When the lever of a strap buckle is let go, this sliding catch alone keeps the strap tight. Its slide starts at the spindle axis; sideways sizes are from mid-plane.
- Frame walls: 26 to 28.5 mm out, each with a slot 4.5 mm wide from 18.5 to 48.8 mm. The catch must go in sideways through the right-hand one. From 31.25 to 36.75 mm that wall's slot has a notch that makes it 5.5 mm wide, the extra 1 mm being on the side of the catch's face.
- Ratchet wheels: 28.8 to 33.8 mm out, roots at 19 mm, tips at 23.5 mm. Each presses square on the catch's face with 8.4 kN on a full roll of strap.
- Lever plates: 34.1 to 36.6 mm out. They push its front edge to free it, and block it from behind at 41.5 mm when shut.
- Strap: 50 mm wide, wound to 27 mm radius.
- Return spring: 11 mm outside, 9 mm inside, on the centre line, from 42.3 to 58 mm at rest.
- Travel: 8 mm from rest at 19.8 mm.
- 200,000 a year; wet, salty service.

Bending decides the thickness. The wheels press 4.05 mm outside the centre of each wall, so the plate between the walls carries 8.4 kN × 4.05 mm = 34 N m. Beside the spring it is 12.5 mm wide. In 4 mm sheet that gives 1,020 MPa, just inside the 1,150 MPa or so of C45 at 42 HRC; 3 mm would give 1,800 MPa.

The wings reach 41 mm out, past walls, wheels and lever plates, and are 21 mm deep, which leaves the 8 mm of travel. Between the feet the front edge is set back 10 mm to clear the strap. The whole outline is 27.6 mm deep, so it passes through the 30.3 mm slot. Over its dimples it is 5 mm thick, so it goes in with its front edge at 18.5 mm, where they meet the notch; at rest they sit 1.3 mm further back, and the notch's end stops them.

A spigot 7.5 mm wide carries the spring; across its corners it measures 8.5 mm. Two half-sheared dimples, 0.3 mm inside the walls, keep the pawl centred. A progressive die makes it all, before hardening and zinc. The zinc must be a flake coating: electroplating can leave hydrogen in steel this hard, which may then snap without warning under the strap's steady pull.

CAD program (CadQuery, mm):

```python
"""Holding pawl. y = 0 is its front edge, 19.8 mm from the spindle axis at rest; the wheels press on its top face, z = 4."""

import cadquery as cq

T = 2.5
HOLD_T = 4
CORNER, NICK = T / 2, 0.6  # corner radii: usual, and at working edges
GAP, WALL_X, WING_X = 0.3, 26, 41
FOOT_X = WALL_X - 0.5
BUMP_H = 1
HOLD_WING = 21
HOLD_FRONT = 10
EAR_AT = (21, 28.5)
DIMPLE_AT, DIMPLE_D = 15.5, 5  # half sheared, with square sides
DIMPLE_X = WALL_X - GAP - DIMPLE_D / 2
SPIGOT_W = 7.5
SPIGOT_END = 27.5
SPRING_SEAT = 22.5
SPRING_D = 11


def profile(corners):
    """A face from its corners, anticlockwise: (x, y, corner radius)."""
    points = [(x, y) for x, y, r in corners]
    face = cq.Sketch().polygon(points + points[:1])
    for x, y, r in corners:
        if r:
            face = face.reset().vertices(cq.selectors.NearestToPointSelector((x, y, 0))).fillet(r)
    return face.reset()


def both_sides(half):
    """The corners of a right half, and their mirror image."""
    return half + [(-x, y, r) for x, y, r in half[::-1]]


def holding_pawl_flat():
    return profile(both_sides([
        (FOOT_X - 8, HOLD_FRONT, 15), (FOOT_X, HOLD_FRONT - 0.5, 2), (FOOT_X, 0, NICK), (WING_X, 0, CORNER), (WING_X - 1, HOLD_WING, CORNER),
        (FOOT_X - 0.5, HOLD_WING, CORNER), (*EAR_AT, 3), (SPRING_D / 2 + 2, SPRING_SEAT, 2),
        (SPIGOT_W / 2, SPRING_SEAT, 0.7), (SPIGOT_W / 2, SPIGOT_END, CORNER)]))


dimples = (
    cq.Workplane("XY")
    .pushPoints([(-DIMPLE_X, DIMPLE_AT), (DIMPLE_X, DIMPLE_AT)])
    .circle(DIMPLE_D / 2)
    .extrude(BUMP_H)
)
pawl = (
    cq.Workplane("XY")
    .placeSketch(holding_pawl_flat())
    .extrude(HOLD_T)
    .union(dimples.translate((0, 0, HOLD_T)))
    .cut(dimples)
)

result = pawl
```
